This clear box holds one layer of cupcakes in a stacking carrier. Measure from its centre: x along its length, z up from the table.

- A copy of it stacks on top, 82 mm higher and centred within 1 mm. A lid can sit there instead, at z = 89.5. The lid's inner lip is 327 x 243 mm outside and 13 mm deep; its skirt is 332.4 x 248.4 mm inside and hangs 6.2 mm, but is left out for 130 mm across the middle of each end, to clear the latch and its brackets.
- A loose tray, 318 x 234 mm, lies inside.
- A latch turns at each end about x = ±170, z = 82. Its forks have 4.1 mm bores and are 22 mm wide at y = 0 and 15 mm at y = ±53.5; the outer two narrow to a 2.9 mm throat.
- The latches of the box below press down at x = ±171, y = ±28.5, z = 10.3, after snapping over 1.5 mm.
- Each end carries 37 N.
- Food contact, hot washing; 200,000 a year.

The box must be clear, washable and springy enough for snaps, so I injection-mould it in clarified polypropylene. The wall is 1.6 mm, with 1.5 degrees of draft to free its depth.

The foot steps in and enters the mouth below with about 0.5 mm a side. Ten outside ribs and four lugs end at z = 7.5 and stand on the lip at 89.5, which gives the 82 mm pitch.

The latch bars are 3.5 mm thick: loose in the 4.1 mm bores, but too big to slip back through the 2.9 mm throats. Each sits between two brackets. If the middle bar takes half of the 37 N over its 22.8 mm span, it sees 18.5 x 22.8 / 8 / 4.2 = 12.5 MPa, against a yield of about 27.

The lugs are 2.8 mm thick and reach out to x = 176.5, which gives the latch its snap. A gusset on each stops the latch upright. The turned-down flange stiffens the rim and breaks off at the ends to make room for the latches. A slide at each end of the tool forms the lugs' tops.

The model, in FreeCAD:

```python
"""Bin."""

import FreeCAD as App
import Part
from FreeCAD import Vector
from math import radians, sin, tan

LENGTH, WIDTH, CORNER = 340, 256, 22  # over the bin's flange
TIER = 82
WALL = 1.6
DRAFT, RIB_DRAFT = 1, 0.6
ROOT_R, LOADED_R = 0.4, 0.8  # inside corners, and those that carry the box; the roots of ribs are left sharp
RIM_X, RIM_Y = LENGTH / 2, WIDTH / 2
FLAT_X = 150  # where the floors meet the wall sections
BIN_DRAFT = 1.5
FLOOR_Z = 1.2  # the foot beads keep the floor and the sprue's stub off the table
BEAD_X, BEAD_W = 156, 1.6
STEP_Z, STEP_X, STEP_IN, FOOT_R = 6.5, 163.6, 1.5, 2.5
STEP_H = 2.5  # the step slopes, so that the foot centres itself in the bin below, and the tray in the foot
SEAT_Z = 7.5  # ribs and lugs stand on the lip of the bin below
LIP_Z = TIER + SEAT_Z
FLANGE_Z, FLANGE_H, FLANGE_R = 83, 6.5, 1
SIDE_RIB_PITCH, END_RIB_Y = 107, 80
RIB_X, RIB_H, RIB_FOOT_W, RIB_TOP_W, RIB_FLANK, RIB_LEAN = 165.7, 2.2, 1.4, 2.8, 0.8, 0.8
GUSSETS, GUSSET_PITCH, GUSSET_T = 6, 54, 1
BAND_W, BAND_T = 30, 0.4
SPRUE_RING_D = 14
PIVOT_X = RIM_X
PIVOT_Z = FLANGE_Z - FLANGE_R
BAR_D = 3.5
CHEEK_T, CHEEK_R, MIDDLE_PLAY, FORK_PLAY = 2, 3, 0.4, 0.9  # the forks tilt and draw in as the latch bows
LATCH_W = 122
LATCH_T = 2.4
WINDOW_W = 35
LUG_Y, LUG_W, LUG_H, LUG_X, NOSE_R = 28.5, 28, 2.8, 176.5, 0.7
STOP_T, STOP_H = 1.6, 3.2
PAD_L = 3.6
PLAY = 0.1
FORK_W = LATCH_W / 2 - LUG_Y - WINDOW_W / 2
FORK_XS = [side * (LATCH_W - FORK_W) / 2 for side in (1, -1)]
LEGS = [(0, 2 * LUG_Y - WINDOW_W, MIDDLE_PLAY), *[(x, FORK_W, FORK_PLAY) for x in FORK_XS]]  # middle, width, play
LATCH_GAP, SHELF_W = LATCH_W + 2 * FORK_PLAY + CHEEK_T, WINDOW_W - 2 * FORK_PLAY - CHEEK_T
TRAY_RIB_T = 1.1

ORIGIN, UP = Vector(0, 0, 0), Vector(0, 0, 1)


def lean(height, angle=DRAFT):
    return height * tan(radians(angle))


def wall_x(z):
    """The outside of the bin's end wall."""
    return STEP_X + lean(z - STEP_Z, BIN_DRAFT)


def outline(*corners):
    """A face in the XZ plane from corners (x, z) or (x, z, radius)."""
    points = [Vector(c[0], 0, c[1]) for c in corners]
    turns = []  # a sharp corner's point, or the start, middle and end of its arc
    for i, c in enumerate(corners):
        point = points[i]
        if len(c) == 2:
            turns.append([point])
            continue
        radius = c[2]
        back = (points[i - 1] - point).normalize()
        ahead = (points[(i + 1) % len(points)] - point).normalize()
        half = back.getAngle(ahead) / 2
        reach = radius / tan(half)
        middle = point + (back + ahead).normalize() * (radius / sin(half) - radius)
        turns.append([point + back * reach, middle, point + ahead * reach])
    edges = []
    for last, turn in zip([turns[-1], *turns], turns):
        edges.append(Part.LineSegment(last[-1], turn[0]).toShape())
        if len(turn) == 3:
            edges.append(Part.Arc(*turn).toShape())
    return Part.Face(Part.Wire(edges))


def across(width, *corners):
    """A section (x, z) extruded to a width centred on y = 0."""
    return outline(*corners).translated(Vector(0, -width / 2, 0)).extrude(Vector(0, width, 0))


def drafted(points, start, end, angle=DRAFT):
    """The anticlockwise polygon extruded from z = start up to end; its sides lean in by angle, or out if that is negative."""
    inset = lean(end - start, angle)
    base = [Vector(x, y, start) for x, y in points]
    top = []
    for i, point in enumerate(base):
        a = (point - base[i - 1]).normalize()
        b = (base[(i + 1) % len(base)] - point).normalize()
        top.append(point + (b - a) * (inset / a.cross(b).z) + Vector(0, 0, end - start))
    loops = [base, top, *[[base[i - 1], base[i], top[i], top[i - 1]] for i in range(len(base))]]
    faces = [Part.Face(Part.makePolygon([*loop, loop[0]])) for loop in loops]
    return Part.makeSolid(Part.makeShell(faces))


def on_rim(feature, xs, ys):
    """Copies along the long sides and the ends; each turns a feature of the +X end to face outward there."""
    return [
        feature.translated(Vector(out - RIM_X, along, 0)).rotated(ORIGIN, UP, turn)
        for turns, out, row in (((90, 270), RIM_Y, xs), ((0, 180), RIM_X, ys))
        for turn in turns
        for along in row
    ]


def all_round(*corners):
    """A section (x, z) through the end wall, run round the four sides and corners."""
    x, y = RIM_X - CORNER, RIM_Y - CORNER
    section = outline(*corners)
    end = section.translated(Vector(0, -y, 0)).extrude(Vector(0, 2 * y, 0))
    corner = section.translated(Vector(0, y, 0)).revolve(Vector(x, y, 0), UP, 90)
    side = section.rotated(ORIGIN, UP, 90).translated(Vector(-x, y - x, 0)).extrude(Vector(2 * x, 0, 0))
    half = end.fuse([corner, side, corner.mirror(ORIGIN, Vector(1, 0, 0))])
    return half.fuse(half.rotated(ORIGIN, UP, 180))


def floor_plate(z, thickness):
    inset = RIM_X - FLAT_X
    plate = Part.makeBox(
        LENGTH - 2 * inset, WIDTH - 2 * inset, thickness, Vector(inset - RIM_X, inset - RIM_Y, z)
    )
    upright = [e for e in plate.Edges if abs(e.tangentAt(e.FirstParameter).z) > 0.9]
    return plate.makeFillet(CORNER - inset, upright)


def sprue_ring():
    """A round rib that keeps the cut end of a sprue off the ground."""
    outer, inner = SPRUE_RING_D / 2, SPRUE_RING_D / 2 - TRAY_RIB_T
    return outline(
        (inner, FLOOR_Z), (inner + lean(FLOOR_Z), 0), (outer - lean(FLOOR_Z), 0), (outer, FLOOR_Z)
    ).revolve(ORIGIN, UP, 360)


def lug(root, angle):
    """A plain tab on the wall at x = root, z = 0 at its underside. Its nose lies further from the pivot than the shut latch's pad, which has to spring over it."""
    back, stop = root - WALL / 2, PIVOT_X + LATCH_T / 2 - PAD_L
    heel = LUG_H + lean(PIVOT_X - root, RIB_DRAFT)
    plan = [(back, -LUG_W / 2), (LUG_X + 1, 1 - LUG_W / 2), (LUG_X + 1, LUG_W / 2 - 1), (back, LUG_W / 2)]
    tab = drafted(plan, 0, 2 * LUG_H, angle).common(
        across(
            2 * LUG_W,
            (back, 0),
            (LUG_X, 0),
            (LUG_X - lean(LUG_H, angle), LUG_H - lean(LUG_X - PIVOT_X, RIB_DRAFT), NOSE_R),
            (root, heel, LOADED_R),
            (root - PLAY, heel + 1),
            (back, heel + 1),
        )
    )
    # A gusset stops the latch upright
    plan = [(back, -STOP_T / 2 - PLAY), (stop, -STOP_T / 2), (stop, STOP_T / 2), (back, STOP_T / 2 + PLAY)]
    top = LUG_H + STOP_H
    gusset = drafted(plan, LUG_H / 2, LUG_H + 2 * STOP_H).common(
        across(2 * STOP_T, (back, 0), (stop, 0), (stop, top), (back, top + (stop - back) / 2))
    )
    return tab.fuse(gusset)


def cheek():
    """A bracket that holds the latch's pivot bar."""
    root, tip, low = wall_x(PIVOT_Z) - WALL / 2, PIVOT_X + CHEEK_R + PLAY, FLANGE_Z - FLANGE_H
    plan = [(root, -CHEEK_T / 2 - 0.2), (tip, -CHEEK_T / 2), (tip, CHEEK_T / 2), (root, CHEEK_T / 2 + 0.2)]
    profile = across(
        2 * CHEEK_T,
        (root, low - 3),
        (wall_x(low) - 0.2, low - 3),
        (wall_x(low), low - 1, LOADED_R),
        (PIVOT_X - 1, low - 0.2),
        (PIVOT_X + CHEEK_R / 2, PIVOT_Z - CHEEK_R * 0.8),
        (PIVOT_X, FLANGE_Z),
        (root, FLANGE_Z),
    ).fuse(Part.makeCylinder(CHEEK_R, 2 * CHEEK_T, Vector(PIVOT_X, CHEEK_T, PIVOT_Z), Vector(0, -1, 0)))
    upper = drafted(plan, PIVOT_Z, PIVOT_Z + 2 * FLANGE_H)
    return upper.fuse(upper.mirror(Vector(0, 0, PIVOT_Z), UP)).common(profile)


foot, inner_step = STEP_X - STEP_IN, STEP_Z + WALL / 4
root, under, low = wall_x(PIVOT_Z) - WALL / 2, FLANGE_Z - WALL, FLANGE_Z - FLANGE_H
cheeks = [y + side * (w / 2 + play + CHEEK_T / 2) for y, w, play in LEGS for side in (1, -1)]

# Flange with a turned-down edge, broken off at each end for the latch
flange = all_round(
    (root, FLANGE_Z),
    (RIM_X, FLANGE_Z, FLANGE_R),
    (RIM_X - lean(FLANGE_H), low),
    (RIM_X - WALL + lean(FLANGE_H), low),
    (RIM_X - WALL, under, ROOT_R),
    (root, under),
).cut(Part.makeBox(2 * LENGTH, LATCH_GAP, 4 * TIER, Vector(-LENGTH, -LATCH_GAP / 2, -2 * TIER)))

# Foot bead, stepped foot, wall and lip
wall = all_round(
    (FLAT_X, FLOOR_Z),
    (BEAD_X - BEAD_W / 2, FLOOR_Z),
    (BEAD_X - BEAD_W / 4, 0),
    (BEAD_X + BEAD_W / 4, 0),
    (BEAD_X + BEAD_W / 2, FLOOR_Z),
    (foot - lean(STEP_H, BIN_DRAFT), FLOOR_Z, FOOT_R),
    (foot, STEP_Z - STEP_H, 0.8),
    (STEP_X, STEP_Z, 0.8),
    (wall_x(PIVOT_Z), PIVOT_Z),
    (wall_x(PIVOT_Z) - lean(LIP_Z - PIVOT_Z), LIP_Z, 0.3),
    (wall_x(LIP_Z) - WALL, LIP_Z, 0.3),
    (wall_x(inner_step) - WALL, inner_step, 0.8),
    (foot - WALL, inner_step - STEP_H, 0.8),
    (foot - WALL - lean(STEP_H, BIN_DRAFT), FLOOR_Z + WALL, FOOT_R - WALL),
    (FLAT_X, FLOOR_Z + WALL),
)
part = wall.fuse(floor_plate(FLOOR_Z, WALL)).fuse(sprue_ring()).fuse(flange)

# Upright ribs; their feet are the stacking seat
rib_ends = [
    Part.makePolygon(
        [
            Vector(x - RIB_H, -w / 2 - RIB_FLANK, z),
            Vector(x, -w / 2, z),
            Vector(x, w / 2, z),
            Vector(x - RIB_H, w / 2 + RIB_FLANK, z),
            Vector(x - RIB_H, -w / 2 - RIB_FLANK, z),
        ]
    )
    for z, x, w in ((SEAT_Z, RIB_X, RIB_FOOT_W), (PIVOT_Z, RIB_X + RIB_LEAN, RIB_TOP_W))
]
rib = Part.makeLoft(rib_ends, True)
part = part.fuse(on_rim(rib, (-SIDE_RIB_PITCH, 0, SIDE_RIB_PITCH), (-END_RIB_Y, END_RIB_Y)))

gusset_foot = GUSSET_T / 2 - lean(PIVOT_Z - low)
gusset_end = Part.makePolygon(
    [
        Vector(root, -gusset_foot, low),
        Vector(root, gusset_foot, low),
        Vector(root, GUSSET_T / 2, PIVOT_Z),
        Vector(root, -GUSSET_T / 2, PIVOT_Z),
        Vector(root, -gusset_foot, low),
    ]
)
gusset = Part.Face(gusset_end).extrude(Vector(RIM_X - WALL / 2 - root, 0, 0))
part = part.fuse(on_rim(gusset, [(k - (GUSSETS - 1) / 2) * GUSSET_PITCH for k in range(GUSSETS)], ()))

# A shallow band runs from each lug up to a shelf between the latch's legs
band = across(
    BAND_W,
    (wall_x(SEAT_Z) - BAND_T, SEAT_Z),
    (wall_x(SEAT_Z) + BAND_T, SEAT_Z),
    (wall_x(PIVOT_Z) + BAND_T, PIVOT_Z),
    (wall_x(PIVOT_Z) - BAND_T, PIVOT_Z),
)
shelf = across(
    SHELF_W,
    (root, FLANGE_Z),
    (RIM_X, FLANGE_Z, FLANGE_R),
    (RIM_X, under + 0.1),
    (root, under - 0.1),
)
catch = band.fuse(shelf).fuse(lug(wall_x(SEAT_Z + LUG_H) + BAND_T, -DRAFT).translated(Vector(0, 0, SEAT_Z)))
part = part.fuse(on_rim(catch, (), (-LUG_Y, LUG_Y)))

# Three pivot bars at each end, each between two cheeks
part = part.fuse(on_rim(cheek(), (), cheeks))
for y, w, play in LEGS:
    length = w + 2 * play + CHEEK_T
    bar = Part.makeCylinder(BAR_D / 2, length, Vector(PIVOT_X, length / 2, PIVOT_Z), Vector(0, -1, 0))
    part = part.fuse(on_rim(bar, (), [y]))

result = part.removeSplitter()
Part.show(result)
```
